Screwed on a hollow M10 × 0.5 shaft, this part presses a motor's lower bearing upward with about 17 N to take out its play, and it also holds the rotor on against a 98 N pull. Measured down from the bearing's lower face, the shaft's thread runs from 0.6 to 3.8 mm; the bearing's inner ring is 10 to 11.6 mm across, and its shield and outer ring, from 11.8 mm outward, must not be touched. It sits in a round recess, 17.5 mm across and 4.2 mm deep, is tightened from the open side to 0.03 N m and set with thread locker, which must stay out of the bearing; a flat arm covers the recess, and 10,000 are needed a year.

The load is small and the fit is what matters: the face must press squarely on a ring 0.8 mm wide. Thread and nose are therefore turned in one chucking, in free-cutting C360 brass, which won't gall on a steel shaft.

The nut is 13 mm across, leaving 2.25 mm all round for the driver, and 3.4 mm tall, so it ends 0.8 mm inside the recess. A nose 0.4 mm high and 11.6 mm across touches the inner ring only.

In the nose's face, a 10.4 mm recess 1.5 mm deep clears the end of the shaft's thread, so the nut reaches the ring with 0.9 mm of thread to spare. It also gives surplus locker somewhere to go. That leaves 1.9 mm of thread, almost four turns: 115 N / (π × 10 × 1.9 × 0.5) = 4 MPa in shear.

A slot 1.6 mm wide and 0.7 mm deep across the open face takes a two-pronged driver that straddles the shaft's end.

The part in build123d (millimetres):

```python
"""Preload nut."""

from build123d import *

LEAD_IN = 0.3
INNER_RING_D = 11.6
NUT_THREAD_D = 10
NUT_D, NUT_H = 13, 3.4
NUT_NOSE = 0.4  # bears on the inner ring only
NUT_RECESS_D, NUT_RECESS_L = 10.4, 1.5  # clears the thread's run-out, and keeps the locker out of the bearing
NUT_SLOT_W, NUT_SLOT_L = 1.6, 0.7  # for a two-pronged driver


def corners(sketch, *points):
    """The sketch's vertices at these points."""
    return [sketch.vertices().sort_by_distance(point)[0] for point in points]


# Holds the rotor on and takes the play out of both bearings; origin in its slotted face
bore, recess, nose, rim = NUT_THREAD_D / 2, NUT_RECESS_D / 2, INNER_RING_D / 2, NUT_D / 2
with BuildPart() as nut:
    with BuildSketch(Plane.XZ) as section:
        Polygon(
            (bore, 0), (rim, 0), (rim, NUT_H - NUT_NOSE), (nose, NUT_H - NUT_NOSE), (nose, NUT_H),
            (recess, NUT_H), (recess, NUT_H - NUT_RECESS_L), (bore, NUT_H - NUT_RECESS_L), align=None)
        chamfer(corners(section, (rim, 0)), LEAD_IN)
    revolve(axis=Axis.Z)
    Box(2 * NUT_D, NUT_SLOT_W, NUT_SLOT_L, align=(Align.CENTER, Align.CENTER, Align.MIN), mode=Mode.SUBTRACT)

result = nut.part
```
